On a tracked mower the front roller's axle slides fore and aft to tighten the track. It is held between two upright cheeks, and on the outside of each cheek one of these pieces links the axle's M10 end bolt to an M10 push rod. With the bolt's centre on the cheek's outer face as datum, the rod lies level with it, 17 mm out from the cheek, and comes from behind. The piece slides 30 mm along the cheek with the axle. Nothing may stand more than 30 mm out from the cheek, where the track's edge ends. Track pull on the axle reaches 2,550 N, shared by two pieces. Mud and water are constant; 4,000 are used a year.

Two holes at right angles call for an L, and rolled angle already is one. I saw 28 mm lengths of S235 angle, 28.6 × 38.1 × 4.76 mm, then drill and tap them in a jig. No bending or welding is needed, and blackening is enough for a thick part.

The long leg lies on the cheek with a 10.3 mm hole for the bolt, 14 mm from its end. The short leg stands 28.6 mm out, inside the 30 mm limit, and is tapped M10 at 17 mm. Its thread is only 4.76 mm long, so a lock nut behind the leg takes the thrust.

Each piece carries 1,275 N. The long leg bends most, since its middle lies 14.6 mm from the rod's line: 18.6 N m on a section of 28 × 4.76² / 6 = 106 mm³ is 176 MPa. Direct thrust adds 10 MPa, and yield is 235 MPa. Round the hole, where less width is left, the bolt's flange clamps the leg to the cheek.

The model, in CadQuery:

```python
"""Tensioner. The origin is the L's outer corner at mid-height, on the cheek's face and 24.1 mm behind the bolt's centre.
+x points out from the cheek and +y forward."""

import cadquery as cq

PLATE_T = 4.76
AXLE_HOLE = 10.3
TENSION_OFF = 17
TENSION_ANGLE, TENSION_NOSE = (28.575, 38.1), 14


def make_angle(legs, height):
    return (
        cq.Workplane("XY")
        .polyline([(0, 0), (legs[0], 0), (legs[0], PLATE_T), (PLATE_T, PLATE_T), (PLATE_T, legs[1]), (0, legs[1])])
        .close()
        .extrude(height / 2, both=True)
    )


TENSION_HOLE, TENSION_H = TENSION_ANGLE[1] - TENSION_NOSE, 28

tensioner = (
    make_angle(TENSION_ANGLE, TENSION_H)
    .copyWorkplane(cq.Workplane("YZ"))
    .moveTo(TENSION_HOLE, 0)
    .circle(AXLE_HOLE / 2)
    .cutBlind(PLATE_T)
    .copyWorkplane(cq.Workplane("XZ"))
    .moveTo(TENSION_OFF, 0)
    .circle(5)
    .cutBlind(-PLATE_T)  # tapped M10; the lock nut behind it takes the thrust
)

result = tensioner
```
